A flat electrics box in the base of a moulding-shop robot has an opening in one side wall, through which a service engineer reaches the programming plug. This part closes it, keeps fingers off 200 V parts and lets warm air out.

Measured from the box's lower rear corner, the box is 169 mm long, and its side wall runs from 5.7 to 169 mm along. The opening runs from 80 to 135 mm along and 10 to 39 mm up. M4 threads sit at 68 and 146 mm along, both 25 mm up. The box's lid overhangs the wall, with its underside 47.8 mm up. The part carries no load beyond a knock, must take an earth connection through its screws, and is wanted 300 times a year.

Nothing here needs a fold, so the cover is a flat laser-cut sheet of 1.21 mm DC01, powder coated. It covers the full 169 mm of the box and not just the opening, which gives the box one plain flank.

Its height is 46.8 mm, starting 0.5 mm above the wall's lower edge. That leaves 0.5 mm under the lid, so the cover comes off sideways with the lid in place. Two 4.5 mm holes match the threads, and toothed washers under the screw heads can bite through the coat to earth the sheet.

The vent is one slot, 28 x 6 mm, centred 119 mm along and 36 mm up. There it lies inside the wall's opening and close to its top edge, where the warm air collects.

CAD program (CadQuery, mm):

```python
"""Side cover. x runs forward, with the box's rear end at -200; y runs up from the box's underside; z runs inward from the cover's outer face."""

import cadquery as cq

CLEAR = {3: 3.4, 4: 4.5, 5: 5.5, 6: 6.6, 8: 9, 10: 11}
SKIN = 1.21
TRAY_REAR, TRAY_FRONT, TRAY_H = -200, -31, 49
LID_SIDE_SCREWS = [(-132, 25), (-54, 25)]
FAR_VENT = (-81, 36)


def oblong(u0, u1, v0, v1, r):
    """A plate of the skin's thickness with rounded corners."""
    return (
        cq.Workplane("XY")
        .box(u1 - u0, v1 - v0, SKIN, centered=False)
        .edges("|Z")
        .fillet(r)
        .translate((u0, v0, 0))
    )


def vent(x, y):
    return oblong(x - 14, x + 14, y - 3, y + 3, 2.9)


def make_side_cover():
    screw_holes = (
        cq.Workplane("XY")
        .pushPoints(LID_SIDE_SCREWS)
        .circle(CLEAR[4] / 2)
        .extrude(SKIN)
    )
    return (
        oblong(TRAY_REAR, TRAY_FRONT, 0.5, TRAY_H - SKIN - 0.5, 1)
        .cut(vent(*FAR_VENT))
        .cut(screw_holes)
    )


result = make_side_cover()
```
